Between a post and the adjusting nut of a pair of dividers, something must pass on the nut's push and keep its wheel off the leg. The screw is M4. Along it, measured from the post's axis, the post's round surface lies at 3.9 mm, with a 4.5 mm cross hole for the screw. The nut bears on a ring from 4.5 to 5.5 mm in diameter; its 13.8 mm wheel begins 2.8 mm further on and dips below the leg's upper face, which is 5.7 mm under the screw. As the leg swings, its edge reaches 7 mm from the post's axis beside the wheel. Fingers need a few millimetres there. The push is 12 N, or 230 N if forced. Up to 10 mm of screw length is available. Yearly need: 6,000.

With nothing between post and nut, the wheel would begin at 3.9 + 2.8 = 6.7 mm, inside the 7 mm that the leg's edge reaches. A plain sleeve 6 mm long puts it at 12.7 mm and leaves 5.7 mm for a fingertip.

It is turned from free-cutting brass and drilled 4.2 mm, so it slides over the thread. The outside grows from 7 mm at the post to 7.4 mm at the nut and clears the leg's face by 2 mm. The end at the nut is flat. Even when forced, the pressure on the nut's ring is 230 / 7.9 = 29 MPa. At the post's end the face is relieved by 0.15 mm outside a diameter of 5.5 mm, so it bears close to the screw, just above and below the cross hole. Those are two lines only 0.5 mm long, which will bed in and may be marked by forcing.

The model, in CadQuery:

```python
"""Thrust collar. Z runs along the screw toward the nut, from the end at the post, 3.9 mm from the post's axis."""

import cadquery as cq

COLLAR_BORE = 4.2
COLLAR_D, NOSE_D, COLLAR_LENGTH = 7.4, 7, 6
THRUST_D, THRUST_RELIEF = 5.5, 0.15  # the end at the post is relieved outside THRUST_D, so it bears close to the screw

# half section in the XZ plane, turned about Z
result = (
    cq.Workplane("XZ")
    .polyline([
        (COLLAR_BORE / 2, 0),
        (THRUST_D / 2, 0),
        (NOSE_D / 2, THRUST_RELIEF),
        (COLLAR_D / 2, COLLAR_LENGTH),
        (COLLAR_BORE / 2, COLLAR_LENGTH),
    ])
    .close()
    .revolve(360, (0, 0, 0), (0, 1, 0))
)
```
